- Fixed wall between the two air pistons of a spindle brake; a CNC rotary table has two brakes, so 600 a year.
- Datum: a seat in the casting, 200 mm across; distances run inward.
- Casting: 178 mm bore from 0 to 30 mm; a vent drilling opens into it at 14 mm.
- Rear plate: clamps this part from behind, 3 mm outside the datum, and enters it with a 172 mm spigot. Its eight M5 screws pass through this part into the casting on a 188 mm circle.
- Rear piston: 172 mm across, front face at 14.5 mm, stroke 0.6 mm. Its 108 mm sleeve reaches 25 mm.
- Return springs push on a floor at 16 mm.
- Spring disc: lies at 25 mm and is held by eight M4 screws on a 158 mm circle; it passes on 175 N m. Air comes through its slots, 138 to 146 mm across, and must reach the sleeve's end.
- Air at up to 7 bar in front of the floor and behind the rear piston; the room between floor and piston is vented.

Air presses the floor backward with π/4 × (178² − 108²) × 0.7 = 11.0 kN. The load runs down the cylinder's wall to the rear plate. The wall is 3 mm thick, and 2 mm under the vent groove, where 11.0 kN on 1,090 mm² gives 10 MPa of plain compression. Bending is far more: the air's load centres 14 mm inside the wall, which makes 11,000/(2π × 87) × 14 = 280 N mm on each millimetre round. By stiffness the wall takes about 45% of this, 126 N mm, and the floor the rest, so the groove sees 6 × 126/2² = 190 MPa. Normalised C45 yields at 305 MPa or more. The load pulses with every clamping, so the groove's corners, drawn sharp, want a radius of 0.5 mm.

It is turned from C45. The outside and both bores, 172 and 108 mm, share one chucking, on spare length in front of the floor, so neither the piston nor its sleeve binds. O-rings outside and in the 108 mm bore keep the pressure out of the vented room.

The floor is 9 mm thick and takes eight M4 threads for the spring disc: 175/0.079/8 = 280 N each. They are blind, because through threads would leak air into the vented room. A recess 146 mm across and 1 mm deep leads air from the disc's slots to the sleeve.

A 2 mm hole vents the spring room into a groove round the outside, which meets the casting's drilling at any angle. A 3 mm flange is clamped between casting and rear plate by eight M5 screws.

The part in CadQuery (millimetres):

```python
"""Brake cylinder. The brief's datum is at z = -66 (CYLINDER_SEAT), and +z runs inward; "leaf" is the spring disc."""

import cadquery as cq

SPIGOT_PLAY = 0.04
PISTON_PLAY = 0.12
STATIC_GROOVE = 1.95
SLIDING_GROOVE = 2.2
GROOVE_WIDTH = 3.15
ROD_GROOVE = SLIDING_GROOVE - PISTON_PLAY / 2  # in a bore, round a sleeve that slides with play
O_RING_CONE, CONE_SLOPE = 0.7, 2  # a lead-in is twice as long as it rises
RUN_OUT = 2  # pitches of drilled hole under a thread
PLATE_D = 200
CYLINDER_SEAT = -66
PLATE_SEAT = -69
CYLINDER_D = 178
CYLINDER_TOP = -41
CYLINDER_FLOOR = -50
REAR_PISTON_D = 172
SLEEVE_D = 108
LEAF_SCREWS = 8
LEAF_START = 22.5
EDGE = 0.5

flange_r = (PLATE_D - 0.4) / 2
spigot_r = (CYLINDER_D - SPIGOT_PLAY) / 2
recess_r = 146 / 2
recess_z = CYLINDER_TOP - 1
sleeve_r = SLEEVE_D / 2
piston_r = REAR_PISTON_D / 2

# Half section, with a chamfer or a cone at each outer corner.
section = [
    (flange_r - EDGE, PLATE_SEAT),
    (flange_r, PLATE_SEAT + EDGE),
    (flange_r, CYLINDER_SEAT - EDGE),
    (flange_r - EDGE, CYLINDER_SEAT),
    (spigot_r, CYLINDER_SEAT),
    (spigot_r, CYLINDER_TOP - EDGE),
    (spigot_r - EDGE, CYLINDER_TOP),
    (recess_r + EDGE, CYLINDER_TOP),
    (recess_r, CYLINDER_TOP - EDGE),
    (recess_r, recess_z),
    (sleeve_r + EDGE, recess_z),
    (sleeve_r, recess_z - EDGE),
    (sleeve_r, CYLINDER_FLOOR + EDGE),
    (sleeve_r + EDGE, CYLINDER_FLOOR),
    (piston_r, CYLINDER_FLOOR),
    (piston_r, PLATE_SEAT + CONE_SLOPE * O_RING_CONE),
    (piston_r + O_RING_CONE, PLATE_SEAT),
]
body = cq.Workplane("XZ").polyline(section).close().revolve(360, (0, 0, 0), (0, 1, 0))


def groove_plane(z):
    return cq.Workplane("XY", origin=(0, 0, z - GROOVE_WIDTH / 2))


# Grooves: two round the spigot, one in the sleeve bore
for z, depth in ((-45, STATIC_GROOVE), (-51, 1)):
    ring = groove_plane(z).circle(CYLINDER_D / 2 + 1).circle(CYLINDER_D / 2 - depth).extrude(GROOVE_WIDTH)
    body = body.cut(ring)
body = body.cut(groove_plane(-46).circle(sleeve_r + ROD_GROOVE).extrude(GROOVE_WIDTH))

# Vent
vent = cq.Workplane("YZ", origin=(CYLINDER_D / 2, 0, -51.3)).circle(2 / 2).extrude(-4)

# Flange holes
cylinder_holes = (
    cq.Workplane("XY", origin=(0, 0, PLATE_SEAT))
    .polarArray(188 / 2, 22.5, 360, 8)
    .circle(5.5 / 2)
    .extrude(CYLINDER_SEAT - PLATE_SEAT)
)


def leaf_holes(d, depth):
    return (
        cq.Workplane("XY", origin=(0, 0, CYLINDER_TOP))
        .polarArray(158 / 2, LEAF_START, 360, LEAF_SCREWS)
        .circle(d / 2)
        .extrude(-depth)
    )


# Leaf screw threads, each with its drilled run-out
thread_d, thread_depth, pitch = 4, 5.8, 0.7

result = (
    body.cut(vent)
    .cut(cylinder_holes)
    .cut(leaf_holes(thread_d, thread_depth))
    .cut(leaf_holes(thread_d - pitch, thread_depth + RUN_OUT * pitch))
)
```
